A bench-mounted robot arm has a Ø120 mm opening in the underside of its foot, and this part closes it against coolant splashes (IP54). It lies in a recess Ø144 and 3.5 mm deep, measured up from the bench face, with three M3 threads equally spaced on a 132 mm circle in the recess floor. A foam gasket 0.8 mm thick goes between, with 0.5 mm washers round the screws to limit its squeeze; the button heads are 1.65 mm high and nothing may touch the bench. It carries no load beyond the gasket's pressure, and 500 are needed a year.

Height decides this part. From the recess floor I need 0.5 mm for the washers and 1.65 for the screw heads, which leaves 1.35 of the 3.5. A 1 mm sheet fits and keeps the heads 0.35 mm off the bench; 2 mm would push them past it.

The screws stand 66 mm apart, and the sheet must press the foam between them. I take 304 stainless, which is nearly three times as stiff as aluminium at the same thickness and stands wet coolant without paint.

Even so, three screws, 114 mm apart, would be too few to seal reliably. Foam 12.5 mm wide at about 0.05 N/mm² pushes with 0.6 N on each millimetre of its length. A strip of the sheet 40 mm wide, held fast at both screws, would bow 0.4 mm under that, and the foam is squeezed by only 0.3. So the plate has six holes, every 60° on the same circle; over 66 mm the same strip bows less than 0.05 mm. The recess has threads for only three, so I ask the foot's designer for three more M3 threads, midway between those, and the gasket's designer for three more 7 mm holes to match. Three more screws and washers go with them.

It is a flat laser-cut disc, Ø143, so it drops into the recess with 0.5 mm all round. Six 3.4 mm holes pass the M3 screws. There are no bends or formed edges, because the recess already locates it.

The model, in CadQuery:

```python
"""Base plate. z = 0 is its underside, which lies 2 mm above the bench."""

import cadquery as cq

CLEAR = {2.5: 2.9, 3: 3.4, 4: 4.5, 5: 5.5, 6: 6.6, 8: 9}
BASE_PLATE_D = 143
BASE_PLATE_SCREW_R = 66
BASE_PLATE_T = 1

result = (
    cq.Workplane("XY")
    .circle(BASE_PLATE_D / 2)
    .polarArray(BASE_PLATE_SCREW_R, 0, 360, 6)
    .circle(CLEAR[3] / 2)
    .extrude(BASE_PLATE_T)
)
```
